Body of a sealed worm drive for an underwater camera head, air-filled, at 300 m (3.0 MPa). One vehicle uses two: one clamped lying down in a 76 mm saddle, one hanging as a column. 40 a year.

Datum: where the output axis X crosses the body's axis Z.
- Output: a 31 mm worm wheel at the datum. Bearing carriers enter from both sides with 38 mm spigots; their 54 mm flanges seat at X ±26, each with three M3 screws on a 45 mm circle.
- Worm: parallel to Z at Y +20, in 19 mm bearings at Z −18 to −12 and 23.5 to 29.5.
- Motor: 25 mm in diameter, on a round 65 mm plate at Z 30, reaching Z 81. Two M3 screws at X ±14, Y 9 hold the plate; the wires from the connector pass it in a 9 mm hole at X 0, Y −18.
- End cap: 66 mm spigot, 16 mm long, seating at Z 102, with three radial M4 screws 5.5 mm in.
- On the −Y side: a 7/16-20 UNF connector at Z 21, and a 20 mm zinc anode on an M5 screw at Z −26.
- An 8 mm angle sensor reaches from the motor plate down to Z 13 at X −10.5, Y −7.

A round body bears outside pressure best and fits the saddle, so I turn it from 6061-T6 at 76 mm and then mill the side features. Hard corners of a box would need thicker walls.

The motor room is bored to 66 mm, leaving 5 mm of wall: 2 × 3.0 × 38² / (38² − 33²) = 24 MPa. Its mouth is 1.5 mm wider until past the radial screw holes, so the cap's O-ring never drags over them.

Below Z 30 the metal stays solid except for bores. A 38 mm cross bore takes both carriers. Flats of 56 mm at X ±26 just span the round body and seat their flanges. Their upper edges pass under the motor room's floor and leave 2 mm there, the thinnest metal in the body: as a strip 7 mm wide, held along both edges, it bends to 3.0 × 7² / (2 × 2²) = 18 MPa. One reamed 19 mm bore at Y 20 holds both worm bearings, so they line up from a single cut.

Spot faces seat connector and anode. The closed end is rounded at 28 mm. Both positions use the same body, which doubles the batch.

The part in CadQuery (millimetres):

```python
"""Drive housing."""

import cadquery as cq

UNF_7_16 = 11.11  # 7/16-20 UNF connector port
PITCH = {3: 0.5, 5: 0.8, UNF_7_16: 1.27}
CLEAR = {4: 4.5}
B626 = (6, 19, 6)
SHIM_T = 0.5  # DIN 988 rings behind the outer races, picked to leave each shaft 0.05 to 0.1 of end play
MOUTH_STEP = 1.5
MOUTH_RAMP = 2
MOUTH_PAST = 3
SPOT_FACE_D = 20
HOUSING_D, HOUSING_END, HOUSING_END_R = 76, -58, 28
HOUSING_TOP, MOTOR_ROOM_D, MOTOR_FLOOR, CROSS_BORE_D = 102, 66, 30, 38
HOUSING_PORT_Z, HOUSING_FLAT_D, HOUSING_PORT_DEPTH = 21, 73, 21
MOTOR_WIRE = (0, -18, 9)  # x, y, diameter
DRIVE_ANODE_Z = -26
BOSS_SPOT_D = 56
BOSS_SEAT = 26
BOSS_PCD = 45
CAP_SCREW_IN = 5.5
CAP_ANGLES = (30, 150, 270)
MODULE = 1
WHEEL_TEETH = 28
WORM_D = 12
WORM_Y = (MODULE * WHEEL_TEETH + WORM_D) / 2
WORM_FOOT = -12
FOOT_SHIM = (18, 12, SHIM_T)
FOOT_BEARING_Z = WORM_FOOT - B626[2]
COLLAR_X = -8
PLATE_SCREWS = [(14, 9), (-14, 9)]
MAGNET_T = 5
SENSOR_XY = (COLLAR_X - MAGNET_T / 2, -7)
SENSOR_D = 8
SENSOR_TIP_Z = 13


def floor(*spots):
    """Places on the motor room's floor."""
    return cq.Workplane("XY", origin=(0, 0, MOTOR_FLOOR)).pushPoints(spots)


def front(*heights):
    """Places on the front flats, facing outward."""
    return cq.Workplane("XZ", origin=(0, -HOUSING_FLAT_D / 2, 0)).pushPoints([(0, z) for z in heights])


def boss(side):
    """Places on the pitch circle of a boss, facing outward."""
    plane = cq.Plane(origin=(side * BOSS_SEAT, 0, 0), xDir=(0, side, 0), normal=(side, 0, 0))
    return cq.Workplane(plane).polarArray(BOSS_PCD / 2, 90, 360, 3)


def drill(body, places, d, depth, tap=False):
    """Cuts a hole pattern. A blind tapped hole is drilled three pitches deeper than its thread."""
    body = body.cut(places.circle(d / 2).extrude(-depth))
    if tap:
        core = round(d - PITCH[d], 1)
        body = body.cut(places.circle(core / 2).extrude(-(depth + 3 * PITCH[d])))
    return body


def housing_blank():
    r, room_r = HOUSING_D / 2, MOTOR_ROOM_D / 2
    # a sealing bore: wide under the screws, then a ramp that squeezes the O-ring
    mouth_r = (MOTOR_ROOM_D + MOUTH_STEP) / 2
    step = HOUSING_TOP - CAP_SCREW_IN - MOUTH_PAST
    return (
        cq.Workplane("XZ")
        .moveTo(0, HOUSING_END)
        .lineTo(r - HOUSING_END_R, HOUSING_END)
        .tangentArcPoint((r, HOUSING_END + HOUSING_END_R), relative=False)
        .lineTo(r, HOUSING_TOP - 0.5)
        .lineTo(r - 0.5, HOUSING_TOP)
        .lineTo(mouth_r + 0.5, HOUSING_TOP)
        .lineTo(mouth_r, HOUSING_TOP - 0.5)
        .lineTo(mouth_r, step)
        .lineTo(room_r, step - MOUTH_RAMP)
        .lineTo(room_r, MOTOR_FLOOR)
        .lineTo(0, MOTOR_FLOOR)
        .close()
        .revolve(360, (0, 0, 0), (0, 1, 0))
    )


half = [
    (BOSS_SEAT - 1, CROSS_BORE_D / 2),
    (BOSS_SEAT, CROSS_BORE_D / 2 + 1),
    (BOSS_SEAT, BOSS_SPOT_D / 2),
    (HOUSING_D, BOSS_SPOT_D / 2),
    (HOUSING_D, 0),
]
cross_bore = (
    cq.Workplane("XZ")
    .polyline(half + [(-x, y) for x, y in reversed(half)])
    .close()
    .revolve(360, (0, 0, 0), (1, 0, 0))
)

housing = housing_blank().cut(cross_bore)
housing = housing.cut(front(HOUSING_PORT_Z, DRIVE_ANODE_Z).circle(SPOT_FACE_D / 2).extrude(15))

# From the motor room down: the H7 bore into which the worm slides with both its bearings, the seat of the lower shim, a relief.
worm_depth = MOTOR_FLOOR - FOOT_BEARING_Z
housing = drill(housing, floor((0, WORM_Y)), B626[1], worm_depth)
housing = drill(housing, floor((0, WORM_Y)), B626[1] - 0.2, worm_depth + SHIM_T)
housing = drill(housing, floor((0, WORM_Y)), FOOT_SHIM[1], worm_depth + 2)

for side in (1, -1):
    housing = drill(housing, boss(side), 3, 9.5, tap=True)
housing = drill(housing, floor(*PLATE_SCREWS), 3, 6.5, tap=True)
housing = drill(housing, floor(MOTOR_WIRE[:2]), MOTOR_WIRE[2], 11)
housing = drill(housing, floor(SENSOR_XY), SENSOR_D + 0.5, MOTOR_FLOOR - SENSOR_TIP_Z + 1)
housing = drill(housing, front(HOUSING_PORT_Z), UNF_7_16, HOUSING_PORT_DEPTH - 3 * PITCH[UNF_7_16], tap=True)
housing = drill(housing, front(DRIVE_ANODE_Z), 5, 9.5, tap=True)

cap_hole = (
    cq.Workplane("YZ", origin=(HOUSING_D / 2, 0, HOUSING_TOP - CAP_SCREW_IN))
    .circle(CLEAR[4] / 2)
    .extrude(-6)
)
for angle in CAP_ANGLES:
    housing = housing.cut(cap_hole.rotate((0, 0, 0), (0, 0, 1), angle))

result = housing
```
